A steel band lies over the back of an underwater vehicle and carries its lifting loop. At each side of the hull, a block under two screws holds the band down.
- Band: stainless steel, 66 mm wide, 3 mm thick, 226 mm across outside, with two holes 40 mm apart along the hull, centred on its width.
- Screws: M5 x 25 button heads on washers 15 mm across and 1.2 mm thick. Under the band they cross 4.6 mm of hull wall, then enter a thread that takes 5 to 7.5 mm.
- In a 1,000 N lift the band may pull with 500 N on each side; the screws take that in shear.
- The block mustn't start corrosion on the band or scratch it. The screws beside the lifting loop bond the band to the vehicle's zinc anodes.
- Seawater, sun, and knocks on deck. 60 a year.

Acetal takes up little water, can't corrode against stainless steel and is softer than it, so it suits a block clamped to the band. It must be a black grade, stabilised against ultraviolet light, since natural acetal turns chalky and brittle in the sun. At 60 a year I mill it from plate.

Seawater held under a tight block can still start crevice corrosion on stainless steel, whatever plastic the block is made of. In the sea the zinc anodes guard the band against that; on deck it needs a rinse with fresh water after each dive.

The back is hollowed to the band's 113 mm radius, so it presses along its whole height of 54 mm and not on one line at mid-height. Its length matches the band's 66 mm.

The screws set the thickness. With 10 mm at the crown, 25 − 1.2 − 10 − 3 − 4.6 = 6.2 mm enters the thread, between the 5 it needs and the 7.5 it allows. Toward the upper and lower edges the hollow makes the block 13 mm thick. Two 5.5 mm holes, 40 mm apart, pass the screws, whose large washers spread the clamp on the plastic. The outer corners are rounded by 3 mm.

The model, in build123d:

```python
"""Band block."""

from functools import cache
from build123d import *

CLEAR = {2: 2.4, 3: 3.4, 4: 4.5, 5: 5.5, 6: 6.6}
UP = (Align.CENTER, Align.CENTER, Align.MIN)


def aft(x):
    """A frame at x on the part's x axis: its z points along the part's x, its x along y and its y along z."""
    return Plane(origin=(x, 0, 0), x_dir=(0, 1, 0), z_dir=(1, 0, 0)).location


HULL_D = 220
HULL_R = HULL_D / 2
BAND_X = 845
BAND_WIDTH = 66
BAND_T = 3
BAND_R = HULL_R + BAND_T
BAND_SCREWS = (BAND_X + 13, BAND_X + BAND_WIDTH - 13)
BLOCK_HEIGHT = 54
BLOCK_T = 10


def rod(d, z0, z1, at=(Location(),), mode=Mode.ADD):
    """A cylinder from z0 to z1 at each place."""
    with Locations(*[place * Pos(0, 0, z0) for place in at]):
        Cylinder(d / 2, z1 - z0, align=UP, mode=mode)


def bore(d, z0, z1, at=(Location(),)):
    rod(d, z0, z1, at, Mode.SUBTRACT)


BAND_HOLES = [(x - BAND_X - BAND_WIDTH / 2, 0) for x in BAND_SCREWS]


@cache
def make_band_block():
    """x runs along the hull, y along the block's height and z outboard; z = 0 is the crown of the hollow, at mid-height, where it touches the band."""
    with BuildPart() as pad:
        with BuildSketch(Plane.XY.offset(BLOCK_T)):
            RectangleRounded(BAND_WIDTH, BLOCK_HEIGHT, 3)
            with Locations(*BAND_HOLES):
                Circle(CLEAR[5] / 2, mode=Mode.SUBTRACT)
        extrude(amount=-2 * BLOCK_T)
        bore(2 * BAND_R, -BAND_WIDTH, BAND_WIDTH, [Pos(0, 0, -BAND_R) * aft(0)])
    return pad.part


result = make_band_block()
```
